One screw holds down the clear terminal cover of a current transformer and carries the wire seal that shows whether it has been undone. From the cover's seat as datum, it passes a 3.4 mm hole into an M3 nut lying 5.05 to 7.45 mm below, while the cover's top edges stand 6.6 mm above and a hole for the 1 mm sealing wire sits in the cover's web at 1.4 mm. It is tightened only finger tight, or lightly with a flat screwdriver, and is used indoors at a rate of 30,000 a year.

The seal needs a hole through the head, so the head has to be tall. I make it 6 mm in diameter and 5.5 high, which keeps it 1.1 below the cover's top edges.

A 1.8 mm cross hole at 2.2 above the seat passes 1 mm wire easily and lies close to the level of the web's hole. The screwdriver slot is 1 wide and 1.2 deep, which leaves 1.2 mm of metal between slot and hole.

The shank is M3 and 8 long, so it fills the nut and comes out 0.55 beyond it. C10C steel is cold headed and the thread rolled, which suits a plain round shape with no undercut. Only the cross hole is drilled. The head's top edge is rounded to R0.6 for the fingers, and nickel plating keeps off rust.

The model, in OpenSCAD:

```openscad
// Sealing screw.

$fn = 96;

M3 = 3;
SEAL_HEAD_D = 6;
SEAL_HEAD_H = 5.5;
SEAL_SLOT = [1, 1.2];  // width, depth
SEAL_HOLE = 1.8;
SEAL_HOLE_Z = 2.2;
SEAL_R = 0.6;
SEAL_L = 8;

eps = 0.01;

module head() {
    rotate_extrude()
        polygon(concat(
            [[0, 0], [SEAL_HEAD_D / 2, 0]],
            [for (i = [0 : 24])
                let (a = i * 90 / 24)
                [SEAL_HEAD_D / 2 - SEAL_R + SEAL_R * cos(a),
                 SEAL_HEAD_H - SEAL_R + SEAL_R * sin(a)]],
            [[0, SEAL_HEAD_H]]
        ));
}

module slot() {
    translate([-SEAL_HEAD_D / 2 - eps, -SEAL_SLOT[0] / 2, SEAL_HEAD_H - SEAL_SLOT[1]])
        cube([SEAL_HEAD_D + 2 * eps, SEAL_SLOT[0], SEAL_SLOT[1] + eps]);
}

module screw() {
    difference() {
        union() {
            head();
            translate([0, 0, -SEAL_L])
                cylinder(d = M3, h = SEAL_L + eps);
        }
        slot();
        translate([0, 0, SEAL_HOLE_Z])
            rotate([90, 0, 0])
                cylinder(d = SEAL_HOLE, h = SEAL_HEAD_D + 2 * eps, center = true);
    }
}

screw();
```
